A touchscreen leans out from the front of a public kiosk. This part joins the screen's steel tray to a vertical steel plate, and hides the cable. The datum is the centre of the plate's front face.

- Plate: 156 mm wide, 68 high, with a 16 mm cable hole at the datum and screws 69 to each side.
- Tray: flat back, 282 × 196 mm, square to a line that rises forwards from the datum at 42° above horizontal. That line meets the back after 112.8 mm, at a 20 mm cable hole.
- Cable: 6 mm, enclosed all the way.
- Load: 250 N downward on the screen's front edge, 160 mm out from the plate, or at its corner, 143 to the side.
- Both joints are permanent. Indoors; 240 a year.

The cable has to be enclosed and a corner load twists the mount, so a closed tube suits better than a bracket. I saw it from 50 × 40 × 2 mm S235 tube, which welds to both steel neighbours and is painted with them.

One end is square for the tray. The other is bevelled by 42° to lie flat on the plate. The centreline is 112.8 mm; the long side is about 131 and the short one 95.

On the slope, the 40 mm side covers 54 of the plate's 68 mm height, which leaves 7 above and below for the weld. The width of 50 stays well inside the screws.

Leaning gives 250 N × 0.16 m = 40 N m. With a section modulus of 4,260 mm³ that is 9 MPa. A corner load adds about 5 MPa of bending and 4 of shear. The 46 × 36 inside clears both cable holes.

CAD program (build123d, mm):

```python
"""Screen arm. The origin is the datum on the plate; z runs along the tube's centreline to the tray, which on the kiosk rises forwards at 42 degrees, and x runs across the plate."""

import math
from build123d import *

TUBE_WALL = 2
TUBE_R = 3
SCREEN, SCREEN_TILT, SCREEN_X, SCREEN_Y, SCREEN_Z = (285, 202, 11), 48, -192, -96, 827
TRAY_DEEP = 27
MOUNT_Z = 703
MOUNT_ARM = (50, 40)
MOUNT_T = 4.76
X = Vector(1, 0, 0)
CUT = Mode.SUBTRACT


def sin(degrees):
    return math.sin(math.radians(degrees))


def cos(degrees):
    return math.cos(math.radians(degrees))


def rounded(wide, high, radius=0, at=((0, 0),)):
    with BuildSketch() as sketch:
        with Locations(*at):
            RectangleRounded(wide, high, radius) if radius else Rectangle(wide, high)
    return sketch.sketch


def prism(sketch, start, end, plane=Plane.XY, mode=Mode.ADD):
    extrude(plane.offset(start) * sketch, end - start, dir=plane.z_dir, mode=mode)


def frame_at(origin, z_dir, x_dir=None):
    return Location(Plane(origin=origin, x_dir=x_dir, z_dir=z_dir))


def point(place, *at):
    return (place * Pos(Vector(*at))).position


SCREEN_FACE = frame_at((SCREEN_X, SCREEN_Y, SCREEN_Z), (0, -sin(SCREEN_TILT), cos(SCREEN_TILT)), X)
SCREEN_ROOT = point(SCREEN_FACE.inverse(), SCREEN_X, -MOUNT_T, MOUNT_Z)
TRAY_BACK = -SCREEN[2] - TRAY_DEEP
SCREEN_ARM = TRAY_BACK - SCREEN_ROOT.Z

wide, high = MOUNT_ARM
with BuildPart() as arm:
    prism(rounded(wide, high, TUBE_R), -high, SCREEN_ARM)
    prism(rounded(wide - 2 * TUBE_WALL, high - 2 * TUBE_WALL, TUBE_R - TUBE_WALL), -high, SCREEN_ARM, mode=CUT)
    split(bisect_by=Plane(origin=(0, 0, 0), z_dir=(0, -cos(SCREEN_TILT), sin(SCREEN_TILT))))

result = arm.part
```
